We need the left hand lever that seats and ejects a plug-in module. Datum: the pivot axis, x towards the module's middle, y rearwards, z up from the steel plate it lies on.

- Pivot: a 6.2 mm shoulder.
- Stop: a fixed 6.2 mm pin at radius 18.5, 50° from x towards y. It must end the swing at 0 and 50°.
- Chassis lip, module home: y -5.8 to -3.5, from x = -13.5 outwards. Pull on its rear face, push on its front face, and let it pass when open.
- Fixed tab through the lever's plane: x -6 to -2, y -7 to -5.8.
- Module face: y = -7.5, open below z = 2.5 as far as x = 21, but for that tab.
- A board lies at z = 3.48; washer and pin heads take 1.2 of that.

The pivot must pass 295 N to the module. A hand may press with 100 N. Indoor use, 20,000 a year.

A claw with two teeth straddles the lip, and the handle reaches 85 mm the other way. The rear tooth bears at most 15 mm from the pivot, so a hand 65 mm out seats the module with 295 × 15 / 80 = 55 N.

The weakest place is the 4.7 mm wide arm behind the front tooth. If a hand pulls with 100 N, the tooth gets about 400 N and the arm some 410 MPa in bending and tension. That calls for hardened steel: C45, 1.9 mm thick, blanked, reamed, hardened and nickel-plated.

The arm's inner edge and the neck's slanted flank each clear the tab by 0.5 mm, one with the lever shut and the other with it open. A curved slot, 6.75 mm wide, takes the stop pin. Fully open, the rear tooth passes the lip with 0.9 mm to spare.

A hollow bead, 1.9 mm high, is pressed along the handle and round its knee to stiffen it against lifting.

The part in CadQuery (millimetres):

```python
"""Left lever."""

import cadquery as cq
from math import cos, radians, sin

TAB_X, TAB_W, TAB_PLAY = 174, 4, 0.5  # the tabs between the levers' claws and necks
PIVOT_X = 170
LEVER_T = 1.9
LEVER_SWING = 50
HANDLE_W, HANDLE_Y, HANDLE_END, NECK_X, NECK_R = 9.5, -17.5, 85, 13.3, 6
BEAD_R, BEAD_ROOT, BEAD_SLOPE = 3.8, 1.4, 50
PIVOT_HOLE = 6.35
STOP_R, STOP_ANGLE, STOP_SLOT, STOP_SHORT = 18.5, 50, 6.75, 0.55  # the stop pin in its curved slot; the last angle takes up its play


def bead(crown, root):
    """The ridge along a lever's handle, on z = 0, from the radii of its crown and its roots."""
    slope = radians(BEAD_SLOPE)
    half, high = (crown + root) * sin(slope), (crown + root) * (1 - cos(slope))
    start, end = (NECK_X, HANDLE_Y + NECK_R), (HANDLE_END - HANDLE_W / 2, HANDLE_Y)
    crown_mid = (crown * sin(slope / 2), high - crown * (1 - cos(slope / 2)))
    joint = (crown * sin(slope), root * (1 - cos(slope)))
    root_mid = (half - root * sin(slope / 2), root * (1 - cos(slope / 2)))

    def flank(plane, place):
        return (
            cq.Workplane(plane, origin=(*place, 0))
            .lineTo(0, high)
            .threePointArc(crown_mid, joint)
            .threePointArc(root_mid, (half, 0))
            .close()
        )

    def section(plane, place):
        return (
            cq.Workplane(plane, origin=(*place, 0))
            .moveTo(-half, 0)
            .threePointArc((-root_mid[0], root_mid[1]), (-joint[0], joint[1]))
            .threePointArc((0, high), joint)
            .threePointArc(root_mid, (half, 0))
            .close()
        )

    knee = (NECK_X + NECK_R, HANDLE_Y)
    return (
        section("XZ", start).revolve(90, (NECK_R, 0, 0), (NECK_R, 1, 0))
        .union(section("YZ", knee).extrude(end[0] - knee[0]))
        .union(flank("XZ", start).revolve(180, (0, 0, 0), (0, 1, 0)))
        .union(flank("YZ", end).revolve(180, (0, 0, 0), (0, -1, 0)))
    )


def lever_plan():
    """The claw straddles the chassis lip. The notch beside the hub clears the faceplate's tab. The pivot hole and the stop slot are cut later."""
    hub, shut, open_ = 5.7, PIVOT_X - TAB_X - TAB_W / 2 - TAB_PLAY, PIVOT_X - TAB_X + TAB_W / 2 + TAB_PLAY
    outer, inner, front = NECK_X - HANDLE_W / 2, NECK_X + HANDLE_W / 2, HANDLE_Y - HANDLE_W / 2
    swing = radians(LEVER_SWING)
    flank = lambda x: (x, (open_ - x * cos(swing)) / sin(swing))
    corners = [(flank(outer), 2), ((outer, front), NECK_R + HANDLE_W / 2), ((HANDLE_END, front), 4), ((HANDLE_END, front + HANDLE_W), 4),
               ((inner, front + HANDLE_W), 1.2), ((inner, -1), 6),
               ((18.5, 19.5), 6), ((5.5, 26), 10), ((-9.5, 24), 6), ((-9.5, 5), 3), ((-16, 0.5), 1.5), ((-16, -3.5), 1),
               ((-11.2, -3.5), 1), ((-11.2, -9), 1), ((-16, -9), 1.5), ((-16, -13.5), 2), ((shut, -13.5), 3), ((shut, -3), 1),
               ((-hub * 0.4, -hub), 2), (flank(3.2), 1)]
    places = [place for place, _ in corners]
    plan = cq.Sketch().polygon(places + places[:1])
    for place, radius in corners:
        plan = plan.reset().vertices(cq.selectors.NearestToPointSelector((*place, 0))).fillet(radius)
    return plan.reset()


def stop_point(radius, angle):
    return radius * cos(radians(angle)), radius * sin(radians(angle))


slot_in, slot_out = STOP_R - STOP_SLOT / 2, STOP_R + STOP_SLOT / 2
slot_start, slot_end = STOP_ANGLE + STOP_SHORT, STOP_ANGLE + LEVER_SWING - STOP_SHORT
slot_mid = (slot_start + slot_end) / 2

plate = (
    cq.Workplane("XY")
    .placeSketch(lever_plan())
    .extrude(LEVER_T)
    .moveTo(0, 0)
    .circle(PIVOT_HOLE / 2)
    .cutBlind(LEVER_T)
)
stop_slot = (
    cq.Workplane("XY")
    .moveTo(*stop_point(slot_out, slot_start))
    .threePointArc(stop_point(slot_out, slot_mid), stop_point(slot_out, slot_end))
    .tangentArcPoint(stop_point(slot_in, slot_end), relative=False)
    .threePointArc(stop_point(slot_in, slot_mid), stop_point(slot_in, slot_start))
    .tangentArcPoint(stop_point(slot_out, slot_start), relative=False)
    .close()
    .extrude(LEVER_T)
)

result = (
    plate.cut(stop_slot)
    .union(bead(BEAD_R, BEAD_ROOT).translate((0, 0, LEVER_T)))
    .cut(bead(BEAD_R - LEVER_T, BEAD_ROOT + LEVER_T))
)
```
